A stepper inside a camera head drives the tilt through a small belt, and needs a mount that can be shifted to tension it.

Origin on the tilt axis, with the motor toward -x.

- Motor: NEMA 11, 28 mm square, 110 g, its axis nominally at x -31.2. The face has a 22 mm pilot, 2 mm high, and four M2.5 threads 2.5 mm deep on a 23 mm square.
- The head's lid offers two posts of 10 mm, with holes for 2.2 mm tapping screws at x -27.5, y ±20.5. They end 3 mm in front of the motor's face.
- Tensioning needs 0.8 mm either way along x.
- The camera's back is at x -12. The head's wall leaves a radius of 53 mm. Plate and motor enter the head on its lid, through a round opening of 93.4 mm about the tilt axis.

The belt pulls with about 9 N. Dry, closed housing. One per robot, 100 a year.

Motor face and posts lie in parallel planes 3 mm apart, so a flat 3 mm plate joins them without a bend. That thickness also suits the motor's shallow threads: an M2.5 x 5 screw enters by 2 mm and does not bottom. For 9 N of belt pull it is ample. Aluminium 5052 is laser-cut with every hole in one pass.

The pilot hole is 22.2 mm and fixes the motor to the plate. All adjustment lies at the posts, where two slots let the plate slide 1.6 mm along the line of centres. Motor and plate move together, so the pulley stays square to the belt while it is tensioned.

The outline follows the motor's square and widens to two ears over the posts. It ends at x -16.2, which is 4.2 mm behind the camera. At the far end the corners are rounded by 4 mm and keep at least 4 mm from the head's wall. They reach a radius of 47.6 mm, 0.9 mm more than the opening's, so the lid is lowered 2 mm nearer the camera's side and moved back just before it seats. With the plate slid fully back, the corners then pass the opening by only 0.2 mm.

CAD program (CadQuery, mm):

```python
"""Tilt motor plate."""

import cadquery as cq

TILT_SLOT = 1.6
STEPPER = 28
STEPPER_HOLES = 23
STEPPER_PILOT = 22
TILT_MOTOR_R = 31.2
TILT_PLATE_T = 3
TILT_PLATE_SCREW = (-27.5, 20.5)
CLEARANCE = {2.2: 2.5, 2.5: 2.9, 2.9: 3.3, 3: 3.4, 4: 4.5}


def corners(x, y):
    return [(x, y), (-x, y), (-x, -y), (x, -y)]


def both_sides(point):
    return [point, (point[0], -point[1])]


def stepper_holes(at):
    return [(at[0] + x, at[1] + y) for x, y in corners(STEPPER_HOLES / 2, STEPPER_HOLES / 2)]


def tilt_plate_outline():
    near, far, (x, y) = STEPPER / 2 + 1 - TILT_MOTOR_R, -STEPPER / 2 - 0.8 - TILT_MOTOR_R, TILT_PLATE_SCREW
    top = [(near, STEPPER / 2 + 1), (x + 5, y + 4), (x - 5, y + 4), (far, STEPPER / 2 - 0.3)]
    return top + [(u, -v) for u, v in top[::-1]]


plate = (
    cq.Workplane("XY")
    .polyline(tilt_plate_outline())
    .close()
    .extrude(TILT_PLATE_T)
    .edges("|Z")
    .fillet(4)
    .faces(">Z")
    .workplane(origin=(0, 0, 0))
    .pushPoints([(-TILT_MOTOR_R, 0)])
    .hole(STEPPER_PILOT + 0.2)
    .pushPoints(stepper_holes((-TILT_MOTOR_R, 0)))
    .hole(CLEARANCE[2.5])
    .pushPoints(both_sides(TILT_PLATE_SCREW))  # slots, to tension the belt
    .slot2D(TILT_SLOT + CLEARANCE[2.2], CLEARANCE[2.2])
    .cutThruAll()
)

result = plate
```
